This is the lower half of the weather skin of a folding UAV's body. Datum: body centre in the horizontal seam plane, x lengthwise, z up.

- Enclose a frame 400 x 208 mm in plan, whose underside is at z = -31.5.
- Rest on four posts with M3 threads at (±122, ±56), ending at z = -82.6.
- Close round four arm roots. Their axes lie in the seam plane at 53° to x and run out through (±233, ±163). Each has an O-ring, 3 mm thick in a 35.4 mm groove, to be squeezed by a fifth. A nut with a 43.2 mm skirt covers the neck from 38 to 34 mm inboard of that point.
- Pass two leg blocks, 18 mm wide, at x = 0, reaching y = ±113 and down to z = -45.
- Give hands a way to a 124 x 92 mm circuit board above the belly.
- Let four 8 mm posts at (±75, ±45) pass down through that way to z = -86.1. They carry a 180 x 144 mm cover, which shuts it from below on a foam gasket.
- Hold two M8 fittings side by side in the tail.
- Let dew out. 150 a year.

The skin carries little load but has a complex shape, and 150 a year suits one forming mould. I vacuum form it in PC-ABS with a 1.4 mm wall, then rout and paint it.

The sides lean 3° down to a crease at z = -48, then turn in to a flat belly at z = -84, so the part leaves its mould. Each half neck is 43 mm outside and 40.2 mm inside. That enters the nut's skirt and leaves 2.4 mm for the 3 mm O-ring.

A land 7 mm deep is routed upright inside the rim, to seat alignment strips. It thins the wall there to about 1 mm.

The belly opening is 166 x 130 mm with 30 mm corners, larger than the board all round. It clears the cover's posts by 1.8 mm at the corners, and the belly round it is flat for the gasket. Notches 18.6 mm wide clear the leg blocks by 0.3 mm a side. Two 8.2 mm holes in the tail take the fittings, and two 3 mm holes at x = ±110 drain the belly.

CAD program (CadQuery, mm):

```python
"""Lower shell."""

import math
import cadquery as cq

CORNERS = [(1, 1), (-1, 1), (-1, -1), (1, -1)]
CLEAR = {2.5: 2.9, 3: 3.4, 4: 4.5, 6: 6.6, 8: 8.5}


def sin(degrees):
    return math.sin(math.radians(degrees))


def cos(degrees):
    return math.cos(math.radians(degrees))


def four(x, y):
    return [(sx * x, sy * y) for sx, sy in CORNERS]


DIAGONAL = 1265
ARM_ANGLE = 53
ARM_LENGTH = 356
HINGE_X = DIAGONAL / 2 * cos(45) - ARM_LENGTH * cos(ARM_ANGLE)
HINGE_Y = DIAGONAL / 2 * sin(45) - ARM_LENGTH * sin(ARM_ANGLE)
AZIMUTHS = [ARM_ANGLE, 180 - ARM_ANGLE, 180 + ARM_ANGLE, 360 - ARM_ANGLE]
ROOTS = [cq.Location((x, y, 0), (0, 0, 1), a) for (x, y), a in zip(four(HINGE_X, HINGE_Y), AZIMUTHS)]
WALL, END_R = 1.4, 300
SEAM = (0, 207, 111, 60, 0)
LOWER_CREASE = (-48, 204.5, 108.5, 57.5, -25)
BELLY = (-84, 168, 84, 48, -70)
CREASE_R, BELLY_R = 5, 12
DRAFT = math.degrees(math.atan2(SEAM[2] - LOWER_CREASE[2], -LOWER_CREASE[0]))
STUB_END, STUB_NECK, STUB_D, STUB_BLEND = -34, -45, 43, 16
STUB_FLARE = [(-63, 26), (-85, 33), (-111, 38)]  # along the arm, radius
STRIP_LOW = 7
GLUE_LINE = 0.1
DRAINS, DRAIN_D = [(-110, 0), (110, 0)], 3  # for dew, and for rain that falls in at a battery change
TAIL_Z = -40
TAIL_ANGLE = 5
BELLY_OPENING = (166, 130, 30)
SHELL_POSTS = four(122, 56)
LEG_BLOCK_W = 18
LEG_BLOCK_LOW = -45
LEG_NOTCH = (LEG_BLOCK_W + 0.6, LEG_BLOCK_LOW - GLUE_LINE)


def plan(half_length, half_width, corner, end=END_R):
    """The body's outline from above: straight sides, bowed ends, round corners."""
    cy = half_width - corner
    cx = half_length - end + math.sqrt((end - corner) ** 2 - cy**2)
    grow = end / (end - corner)
    tx, ty = half_length - end + (cx - half_length + end) * grow, cy * grow
    middle = (90 + math.degrees(math.atan2(cy, cx - half_length + end))) / 2
    mx, my = cx + corner * cos(middle), cy + corner * sin(middle)
    return (
        cq.Workplane()
        .moveTo(-cx, -half_width)
        .lineTo(cx, -half_width)
        .threePointArc((mx, -my), (tx, -ty))
        .threePointArc((half_length, 0), (tx, ty))
        .threePointArc((mx, my), (cx, half_width))
        .lineTo(-cx, half_width)
        .threePointArc((-mx, my), (-tx, ty))
        .threePointArc((-half_length, 0), (-tx, -ty))
        .threePointArc((-mx, -my), (-cx, -half_width))
        .close()
        .val()
    )


def level(row, inset):
    """A row's outline, that far under the skin."""
    z, half_length, half_width, corner, tilt = row
    down, inward = inset * sin(tilt), inset * cos(tilt)
    if abs(tilt) > 45:
        down, inward = math.copysign(inset, tilt), inward / abs(sin(tilt))
    outline = plan(half_length - inward, half_width - inward, corner - inward, END_R - inward)
    return outline.moved(cq.Location((0, 0, z - down)))


def edges_on(part, outline):
    z = outline.startPoint().z
    return part.edges().filter(lambda e: all(abs(e.positionAt(t).z - z) < 1e-3 for t in (0, 0.5, 1)))


def stub(inset, reach):
    """Lower half of the flared neck that an arm leaves the shell through, drawn on past its end by reach."""
    flare = [(STUB_NECK, STUB_D / 2 - inset), *((x, r - inset * 1.05) for x, r in STUB_FLARE)]
    return (
        cq.Workplane()
        .spline(flare, tangents=[(-1, 0), (-1, 0.1)])
        .lineTo(flare[-1][0], 0)
        .lineTo(STUB_END + 2 * reach, 0)
        .lineTo(STUB_END + reach, flare[0][1])
        .close()
        .revolve(180, (0, 0, 0), (-1, 0, 0))
    )


def shell_form(inset, reach):
    """The lower half of the body as a solid, that far under the skin."""
    seam, crease, belly = (level(row, inset) for row in (SEAM, LOWER_CREASE, BELLY))
    body = cq.Workplane(obj=cq.Solid.makeLoft([seam, crease], True)).union(cq.Solid.makeLoft([crease, belly]))
    body = edges_on(body, crease).fillet(CREASE_R - inset)
    body = edges_on(body, belly).fillet(BELLY_R - inset)
    neck = stub(inset, reach).val()
    for root in ROOTS:
        body = body.union(neck.moved(root))
    # where the flares meet the hull
    return (
        body.faces("%REVOLUTION")
        .edges("not %CIRCLE")
        .filter(lambda e: abs(e.Center().z) > 0.5)
        .fillet(STUB_BLEND + inset)
    )


def seam_land():
    """Inside both rims an upright land is routed for the strips"""
    return cq.Workplane().add(level(SEAM, WALL)).toPending().extrude(-STRIP_LOW)


def tail_hole(angle):
    """Room for the button or the payload socket, square to the drafted tail."""
    face = cq.Plane(
        origin=(END_R + TAIL_Z * sin(DRAFT) / cos(DRAFT), 0, TAIL_Z),
        xDir=(0, 1, 0),
        normal=(cos(DRAFT), 0, -sin(DRAFT)),
    )
    return (
        cq.Workplane(face)
        .circle(8.2 / 2)
        .extrude(3, both=True)
        .rotate((0, 0, 0), (0, 0, 1), angle)
        .translate((SEAM[1] - END_R, 0, 0))
    )


notches = (
    cq.Workplane(origin=(0, 0, LEG_NOTCH[1]))
    .pushPoints([(0, SEAM[2]), (0, -SEAM[2])])
    .box(LEG_NOTCH[0], 14, -2 * LEG_NOTCH[1], centered=(True, True, False))
)

length, width, corner = BELLY_OPENING
floor = cq.Workplane(origin=(0, 0, BELLY[0]))
belly_opening = floor.box(length, width, 4 * WALL).edges("|Z").fillet(corner)
drains = floor.pushPoints(DRAINS).circle(DRAIN_D / 2).extrude(3, both=True, combine=False)
post_holes = floor.pushPoints(SHELL_POSTS).circle(CLEAR[3] / 2).extrude(3, both=True, combine=False)

result = (
    shell_form(0, 0)
    .cut(shell_form(WALL, WALL))
    .cut(seam_land())
    .cut(notches)
    .cut(belly_opening)
    .cut(drains)
    .cut(post_holes)
    .cut(tail_hole(-TAIL_ANGLE))
    .cut(tail_hole(TAIL_ANGLE))
)
```
